A tool holder's head swings about this shaft, which passes the drive from a crown wheel to the tool spindle. Sizes in mm along the shaft, from the spindle's axis.
- Spindle gear: 18 teeth, module 2, 8 wide, 24° pressure angle, 20° spiral, cut to the opposite hand of this shaft's gear. Axes cross at 90°; ratio 1:1; backlash 0.08.
- Needle bearing 18 x 26 x 16 without inner ring: 21.5 to 37.5.
- Ball bearing 17 x 26 x 5: 38.7 to 43.7.
- Crown wheel: left-hand spiral, bore 14 with two flats 11 apart, 44.2 to 56.4. A 0.5 shim sets its place, and it must be clamped against that.
- The gear end goes in through a 39 bore.
- 16 Nm, up to 5,000 rpm, 1,050 N at the spindle gear's teeth; greased.
- 300 a year, in a shop without a bevel-gear cutting machine.

Both gears on this shaft push along it, so I give the mitre teeth the crown wheel's left-hand spiral. The thrusts from the two spirals then oppose each other.

The mitre gear is cut on the shaft itself. Its root is only 19 mm across at the small end, against 18 mm for the shaft behind it, so a separate gear would have no room for a hub. The tips are blunted to 37.4 mm and pass the 39 mm bore with 0.8 mm all round.

I turn the blank from 16MnCr5, mill the teeth on five axes, case harden and grind. The needles need that hard surface, as they roll on the shaft close behind the teeth.

The step from 17 to 14 mm is the stop for the shim. Two flats drive the wheel: as an 11 mm round they see 16 x 16 Nm / (π x 11³) = 61 MPa. The M5 thread in the end adds about 4%. The shaft stops 0.5 mm short of the wheel's clamping face, so the screw clamps the wheel.

The model, in build123d:

```python
"""Pivot shaft."""

from math import acos, asin, atan2, cos, degrees, hypot, log, pi, radians, sin, tan
from build123d import *

SNUG = 0.006
GAP = 0.2  # the race ends this far short of the ball bearing, and the flats start this far past the step
EDGE = 0.5
DRILL_POINT = 140
PITCH = {2.5: 0.45, 3: 0.5, 4: 0.7, 5: 0.8, 6: 1, 8: 1.25, 10: 1, 15: 1, 32: 1.5}
MITRE = (2, 18, 18, 8)
BEVEL_PRESSURE = 24
SPIRAL = 20
ADDENDUM = 0.85
DEDENDUM = 1.15
BACKLASH = 0.08
CROWN_SEAT = (14, 11)
B6803 = (17, 26, 5)
NK1816 = (18, 26, 16, 2.5)
INNER_BRG = 21.5
WAVE_ROOM = 1.2
CROWN_FLOOR = 56.4
CROWN_TAP = 11.5
UP = (Align.CENTER, Align.CENTER, Align.MIN)
CUT = Mode.SUBTRACT


def turned(outline):
    with BuildPart() as body:
        with BuildSketch(Plane.XZ):
            Polygon(*[(d / 2, z) for d, z in outline], align=None)
        revolve(axis=Axis.Z)
    return body.part


def solid(outline):
    return turned([(0, outline[0][1]), *outline, (0, outline[-1][1])])


def point_length(d):
    return d / 2 / tan(radians(DRILL_POINT / 2))


def core_depth(m, thread):
    return thread + 1.6 * PITCH[m]


def bore(places, along, d, depth):
    """Flat-bottomed holes in the piece that is being built."""
    with Locations(*[Plane(p, z_dir=along) for p in places]):
        Cylinder(d / 2, depth, align=UP, mode=CUT)


def drill(places, along, d, depth, sink=0):
    """Holes that end in the drill's point, countersunk to the diameter sink."""
    mouth = [(sink, 0), (d, (sink - d) / 2)] if sink else [(d, 0)]
    hole = turned([(0, 0), *mouth, (d, depth), (0, depth + point_length(d))])
    with Locations(*[Plane(p, z_dir=along) for p in places]):
        add(hole, mode=CUT)


def tap(places, along, m, thread, sink=0):
    drill(places, along, m - PITCH[m], core_depth(m, thread), sink)
    bore(places, along, m, thread)


def drive_flats(seat, z0, z1):
    with Locations((0, 0, z0)), PolarLocations((seat[1] - SNUG) / 2, 2):
        Box(seat[0], seat[0], z1 - z0, align=(Align.MIN, Align.CENTER, Align.MIN), mode=CUT)


def bevel_blank(module, teeth, mate, face):
    """Toe, the land that blunts the tip, and heel of a bevel gear whose apex is the origin."""
    cone, toe = atan2(teeth, mate), 1 - 2 * face / (module * hypot(teeth, mate))
    (d, z), heel = [(module * (teeth + 2 * h * cos(cone)), module * (mate / 2 - h * sin(cone))) for h in (ADDENDUM, -1.4)]
    land = d - 2 * EDGE
    return [(round(d, 1), round(z, 1)) for d, z in [(d * toe, z * toe), (land, z * land / d), (land, z + EDGE * tan(cone)), heel]]


def bevel_teeth(gear, hand):
    """Cuts spherical involute gaps along a spiral; hand is 1 or -1."""
    module, teeth, mate, _ = gear
    cone, length = atan2(teeth, mate), module * hypot(teeth, mate) / 2
    base = asin(sin(cone) * cos(radians(BEVEL_PRESSURE)))

    def involute(c):
        return acos(min(1, cos(c) / cos(base))) / sin(base) - acos(min(1, tan(base) / tan(c)))

    def flank(height, side):
        c = cone + height * module / length
        a = side * ((pi + BACKLASH / module) / 2 / teeth + involute(c) - involute(cone))
        ray = Vector(sin(c) * sin(a), sin(c) * cos(a), cos(c))
        return ray * length / ray.dot(Vector(0, sin(cone), cos(cone)))

    left, right = [[flank(-0.9 + 0.4 * k, side) for k in range(6)] for side in (-1, 1)]
    with BuildLine() as heel:
        Spline(left)
        Line(left[-1], right[-1])
        Spline(right)
        ThreePointArc(left[0], flank(-DEDENDUM, 0), right[0])
    twist = hand * degrees(tan(radians(SPIRAL)) / sin(cone))
    gap = Solid.make_loft([heel.wire().scale(k, about=(0, 0, 0)).rotate(Axis.Z, twist * log(k)) for k in (0.5, 0.7, 0.9, 1.1)])
    with PolarLocations(0, teeth):
        add(gap, mode=CUT)


def shaft_end(d, z, toward=1):
    return [(d, z - toward * EDGE), (d - 2 * EDGE, z)][::toward]


WAVE_Y = INNER_BRG + NK1816[2]
TRUNNION_END = WAVE_Y + WAVE_ROOM + B6803[2]


def gear_shaft(gear, race_end):
    """A bevel gear, and behind it the race for its needles."""
    blank = bevel_blank(*gear)
    return [*blank, (NK1816[0], blank[-1][1]), *shaft_end(NK1816[0], race_end)]


PIVOT_SHAFT = [*gear_shaft(MITRE, WAVE_Y + WAVE_ROOM - GAP), (B6803[0], TRUNNION_END),
               (CROWN_SEAT[0] - SNUG, TRUNNION_END), *shaft_end(CROWN_SEAT[0] - SNUG, CROWN_FLOOR - EDGE)]

with BuildPart() as shaft:
    add(solid(PIVOT_SHAFT))
    drive_flats(CROWN_SEAT, TRUNNION_END + GAP, CROWN_FLOOR)
    tap([(0, 0, CROWN_FLOOR - EDGE)], (0, 0, -1), 5, CROWN_TAP)
    bevel_teeth(MITRE, -1)  # the crown wheel's hand, so that the thrusts of their spirals oppose each other

result = shaft.part
```
